Greenhouse damp must stay out of the electronics at the back of a robot joint, where a plastic cap closes an aluminium housing. The housing's end face is a ring of 62 mm outside and 57.3 mm inside, the cap's rim facing it is 62 by 58 mm at its narrowest, less a flat for the cable's grommet that takes up to 0.5 mm off its outside over a length of 11 mm, metal sleeves under the cap's three small M2 screws, on a 34 mm circle, hold the two faces exactly 1 mm apart, and in half of the joints a 63 mm bore surrounds them; the cap comes off for service, and 240 seals are needed a year.

Three M2 screws, well inside the rim, cannot squeeze a hard seal evenly, and the gap is fixed by the sleeves. That calls for something soft that fills 1 mm with little force. Closed-cell EPDM foam does so, and its cells do not soak up water.

The free thickness is the main choice. At 1.5 mm the foam is squeezed by a third, which takes up unevenness in a plastic rim.

In plan the ring is 62 mm outside and 58 mm inside, exactly the narrowest rim but for its flat, where the foam stands out by up to 0.5 mm and a width of 1.5 mm still seals. It covers the whole sealing face and does not reach into the surrounding bore. A ring only 2 mm wide would wander during assembly, so its housing side is self-adhesive, and it stays in place when the cap comes off. It is cut from flat sheet.

The part in CadQuery (millimetres):

```python
"""Large cap gasket."""

import cadquery as cq

d = 62
CAP_WALL = 2
CAP_GASKET_FREE = 1.5

# closed-cell EPDM, sticky on the housing's side; the cap squeezes it by a third
result = (
    cq.Workplane("XY")
    .circle(d / 2)
    .circle(d / 2 - CAP_WALL)
    .extrude(CAP_GASKET_FREE)
)
```
